- Closes the underside of a pluggable fibre module and carries the post that the host cage's sprung tongue catches.
- Datum (mm): y from nose front, z from nose underside.
- Cage: stop at y 9; shell underside z 1.6 behind it. Post front at y 11.5, within 2.65 x 2.6, height 0.40 to 0.75, pushed rearward with 90 N. The tongue rides over it on insertion.
- Upper shell: underside at z 0.6 as far as y 0.65, 1.0 to y 7.7 and 2.4 to y 12.3; behind that, side edges at z 3.85. Pegs 1.3 wide at y 31.5 reach in to x ±4.6, just above the edge. Toes behind y 45 reach up to z 2.8, under notches 1.2 high. Pilot holes for M1.4 at x ±5.25, y 3.3.
- Handle wire 0.8 at y 1.1, z 1.6; presses down with 80 N at worst. Its middle is cranked down to z -0.2 and swings rearward.
- Release slider: 4.3 wide, underside z 0.65, reaches y 12.0; its head, 3.5 wide, hangs to z 0.1 and runs between y 1.5 and 4.6.
- Board underside z 3.85, 10.4 wide from y 21.8 to 41.0, then 9.2 and out at the rear. Two optical barrels, 5.7 across, x ±3.125, z 5.4; their retainer, 0.8 thick with its rear at y 14.25, is backed by the saddles.
- EMI spring collar: 0.15 thick, round both shells from y 9.2 to 17.7, its band from y 13.1; open 6.6 underneath, round the post. Two of its tabs snap into the cover at x ±4.6, y 15.2.
- 500,000 a year, 0 to 70 °C.

The post decides this piece. It is 2.0 wide at a square front, 1.2 at the rear, 2.2 long and 0.65 high. The slider's channel takes in its front 0.7, so only about 2.2 mm² joins the floor, which sees 41 MPa in shear at 90 N. A ramp, 0.65 over 1.3, leads the tongue over it.

Post, stop step, board ledges and barrel saddles all come in one nickel-plated zinc casting from two die halves. The window for the slider's head is a shut-off between them.

Thickness follows load and room: 0.6 under the slider, 0.8 in the floor (0.7 over the collar's band and 0.6 over its finger tips), and 1.0 round the screws, where the handle's 80 N bends the plate. Two short ribs hold the wire up in its groove.

At the rear, hooks 1.05 high enter the 1.2 notches over the shell's toes, so two screws at the nose are enough. Lips 0.85 high stand inside the seam beside the board and cover it against leakage, but for a break of 2.6 at each peg. Between the collar's band and the lips, 4.35 of the seam is closed by contact alone.

CAD program (CadQuery, mm):

```python
"""Cover."""

import cadquery as cq

PLAY, FIT, ROOM = 0.05, 0.1, 0.25  # a side: glued or soldered, guided, and merely passing
DRAFT = 0.5
SHELL_W, SHELL_H, SHELL_R = 13.55, 8.55, 0.4
STOP = 9.0  # the step that meets the cage's mouth
REAR, OPENING = STOP + 47.5, STOP + 37.1
BOTTOM = 1.6
MIDDLE, TOP = BOTTOM + SHELL_H / 2, BOTTOM + SHELL_H
POST_Y, POST_W, POST_TIP_W, POST_L, POST_H, POST_FLAT = STOP + 2.5, 2.0, 1.2, 2.2, 0.65, 0.9  # within the envelope of 2.65 x 2.6
BAY_W, REAR_CHAMFER = 12.1, 0.6
FLOOR = BOTTOM + 0.8
CARD_W = 9.2
CARD_Z = BOTTOM + 2.25
BOARD_Y = 21.8
LEDGE_X = 4.8
LIP_X, LIP_W, LIP_H = 5.65, 0.65, 0.85  # the cover's lips lap the seam
CHIP_Y = 31.5
PEG_Y = CHIP_Y
PEG_D = 1.3
NOSE_W, NOSE_TOP, NOSE_R = 13.7, 10.5, 0.5
CHIN_R = 0.3
CHIN_W = 10.8
CHIN_Z = 2.15
PLATE_T, DECK_T, RISER_T = 0.6, 1.0, 1.2  # the cover under the chin and the slider, round the screws, and at the step
PORT_X = 6.25 / 2
AXIS_Z = 5.4
CATCH = 2.8
PORT_BACK = CATCH + 8.7
WALL_BACK = PORT_BACK + 0.8
FLANGE_D = 5.7
FLANGE_L = 1.0
HEADER_Y = 19.0
RETAINER_T = 0.8
FLANGE_PLAY = 0.15  # at the foot of the ports' back wall, whose draft takes up a part of it
NECK_Y = WALL_BACK + FLANGE_PLAY + FLANGE_L
SADDLE_Y, SADDLE_L, SADDLE_GAP = NECK_Y + RETAINER_T, 2.0, 3.2  # body and cover clamp the barrels, and back the retainer
WIRE_D = 0.8
PIVOT_Y = 1.1
PIVOT_Z = 1.6
CRANK = 1.4
GROOVE_W = WIRE_D + 2 * PLAY
BEARER_W = 2.8
SHOULDER = PIVOT_Y + GROOVE_W / 2
SLIDER_Y = PIVOT_Y + WIRE_D / 2
SLIDER_W = 4.3
SLIDER_L = 8.3
HEAD_L = 0.9
BEAK_L = WIRE_D
THROW = CRANK + BEAK_L
CHANNEL_W, CHANNEL_END = SLIDER_W + 2 * FIT, SLIDER_Y + SLIDER_L + THROW + 2 * FIT
WINDOW_W, WINDOW_END, RECESS_DEPTH = 3.9, SLIDER_Y + HEAD_L + THROW + FIT, 0.2
SCREW_X = 5.25
SCREW_Y = 3.3
SINK_D = 2.4
CLEAR_D = 1.6
SKIRT_Y, END_WALL_T, END_NOTCH_Z = 45.0, 0.9, BOTTOM + 1.3
HOOK_Z, HOOK_PLAY = BOTTOM + 1.2, 0.15
COLLAR_R = 0.6
BAND_END = 17.7
WAIST_W, WAIST_H = SHELL_W - 2 * FIT, SHELL_H - 2 * FIT  # the band lies two thirds sunk
CREST_Y = 9.75
TIP_GROOVE = 0.1  # the tips turn down behind the step, and land in this groove before the fingers can take a set
COLLAR_GAP = 6.6  # it is open underneath, round the post
TAB_X = 4.6
TAB_Y = 15.2
POCKET_W = 1.1
POCKET_L = 1.3
POCKET_DEPTH = 0.7


def pair(x):
    return (-x, x)


def about(middle, length):
    return (middle - length / 2, middle + length / 2)


def plan(width, ys, zs, xs=(0,), draft=0):
    """Rectangles seen from above, extruded from the first height to the second."""
    return (
        cq.Workplane("XY", origin=(0, 0, zs[0]))
        .pushPoints([(x, sum(ys) / 2) for x in xs])
        .rect(width, ys[1] - ys[0])
        .extrude(zs[1] - zs[0], taper=draft)
    )


def section(width, zs, ys, xs=(0,), r=0):
    """Rectangles seen from the front, extruded rearward."""
    bars = (
        cq.Workplane("XZ", origin=(0, ys[0], 0))
        .pushPoints([(x, sum(zs) / 2) for x in xs])
        .rect(width, zs[1] - zs[0])
        .extrude(ys[0] - ys[1])
    )
    return bars.edges("|Y").fillet(r) if r else bars


def profile(points, width):
    """An outline of (y, z) seen from the side, extruded to a width."""
    return cq.Workplane("YZ").polyline(points).close().extrude(width / 2, both=True)


def bores(diameter, ys):
    """Cylinders on both optical axes."""
    return (
        cq.Workplane("XZ", origin=(0, ys[0], 0))
        .pushPoints([(x, AXIS_Z) for x in pair(PORT_X)])
        .circle(diameter / 2)
        .extrude(ys[0] - ys[1])
    )


def outside():
    """The form that body and cover share: nose, the collar's waist and the shell, with pockets for the collar's tabs."""
    form = (
        section(NOSE_W, (0, NOSE_TOP), (0, STOP), r=NOSE_R)
        .union(section(WAIST_W - 2 * TIP_GROOVE, about(MIDDLE, WAIST_H - 2 * TIP_GROOVE), (STOP, CREST_Y + ROOM), r=COLLAR_R))
        .union(section(WAIST_W, about(MIDDLE, WAIST_H), (CREST_Y + ROOM, BAND_END + ROOM), r=COLLAR_R))
        .union(section(COLLAR_GAP - 2 * ROOM, (BOTTOM, FLOOR), (STOP, BAND_END + ROOM)))
        .union(section(SHELL_W, (BOTTOM, TOP), (BAND_END + ROOM, REAR), r=SHELL_R))
    )
    for zs in ((TOP, TOP - POCKET_DEPTH), (BOTTOM, BOTTOM + POCKET_DEPTH)):
        form = form.cut(plan(POCKET_L, about(TAB_Y, POCKET_W), zs, pair(TAB_X + POCKET_L / 2)))
    form = form.cut(section(NOSE_W - CHIN_W, (0, CHIN_Z), (0, SHOULDER), pair(NOSE_W / 2)))
    return form.edges("|Y").edges("<Z").edges("<Y").fillet(CHIN_R)


def seam():
    """Side outline of what belongs to the cover; its rear end hooks over a toe of the body's skirt."""
    # the seam's run along the sides
    chin, riser, wall = PIVOT_Y - GROOVE_W / 2 + FIT, STOP - RISER_T, WALL_BACK + FIT
    return [(0, 0), (0, PLATE_T), (chin, PLATE_T), (chin, DECK_T), (riser, DECK_T), (riser, FLOOR), (wall, FLOOR), (wall, CARD_Z),
            (OPENING, CARD_Z), (OPENING, HOOK_Z), (SKIRT_Y - HOOK_PLAY, HOOK_Z), (SKIRT_Y - HOOK_PLAY, 0)]


part = outside().intersect(profile(seam(), NOSE_W))

# end wall between the body's skirts, notched for the card
part = part.union(
    profile([(SKIRT_Y - 1, BOTTOM), (OPENING - REAR_CHAMFER, BOTTOM), (OPENING, BOTTOM + REAR_CHAMFER), (OPENING, HOOK_Z), (SKIRT_Y - 1, HOOK_Z)], BAY_W - 2 * FIT)
).cut(plan(CARD_W + 2 * ROOM, (SKIRT_Y - 1, OPENING), (END_NOTCH_Z, CARD_Z)))

# tray, with ledges for the board, lips on both sides of the body's pegs, and the barrels' saddle
part = part.cut(plan(BAY_W, (WALL_BACK, BOARD_Y), (CARD_Z, FLOOR), draft=2 * DRAFT))
part = part.cut(plan(2 * LEDGE_X, (HEADER_Y, OPENING - END_WALL_T), (CARD_Z, FLOOR), draft=2 * DRAFT))
for ys in ((BOARD_Y + ROOM, PEG_Y - PEG_D), (PEG_Y + PEG_D, SKIRT_Y - ROOM)):
    part = part.union(plan(LIP_W, ys, (CARD_Z, CARD_Z + LIP_H), pair(LIP_X), draft=2 * DRAFT))
part = part.union(plan(BAY_W + 2 * FIT, (SADDLE_Y + PLAY, SADDLE_Y + SADDLE_L), (FLOOR, AXIS_Z - SADDLE_GAP / 2), draft=2 * DRAFT))
part = part.cut(bores(FLANGE_D, (SADDLE_Y, SADDLE_Y + SADDLE_L)))

# the slider's channel, its way through the step, the ramped recess round the post and the crank's window
recess_end = POST_Y + POST_L
part = part.cut(plan(CHANNEL_W + 2 * PLAY, (0, CHANNEL_END), (FLOOR, PLATE_T), draft=2 * DRAFT))
part = part.cut(profile([(CHANNEL_END - FIT, BOTTOM), (recess_end, BOTTOM), (CHANNEL_END - FIT, BOTTOM + RECESS_DEPTH)], CHANNEL_W))
part = part.cut(plan(WINDOW_W, (PIVOT_Y - GROOVE_W / 2, WINDOW_END), (PLATE_T, 0), draft=2 * DRAFT))

# latch post: square to the front, a ramp to the rear
post = (
    cq.Workplane("XY", origin=(0, POST_Y, FLOOR))
    .polyline([(-POST_W / 2, 0), (POST_W / 2, 0), (POST_TIP_W / 2, POST_L), (-POST_TIP_W / 2, POST_L)])
    .close()
    .extrude(BOTTOM - POST_H - FLOOR, taper=DRAFT)
)
part = part.union(post)
part = part.cut(profile([(POST_Y + POST_FLAT, BOTTOM - POST_H), (recess_end, BOTTOM - POST_H), (recess_end, BOTTOM)], POST_W))

# ribs that keep the bail up in its groove
part = part.union(plan(BEARER_W, about(PIVOT_Y, WIRE_D - 2 * PLAY), (DECK_T, PIVOT_Z - GROOVE_W / 2), pair((CHANNEL_W + BEARER_W) / 2 + PLAY)))

underside = cq.Workplane(cq.Plane(origin=(0, SCREW_Y, 0), xDir=(1, 0, 0), normal=(0, 0, -1)))
result = (
    part.copyWorkplane(underside)
    .pushPoints([(x, 0) for x in pair(SCREW_X)])
    .cskHole(CLEAR_D, SINK_D, 90, depth=DECK_T)
)
```
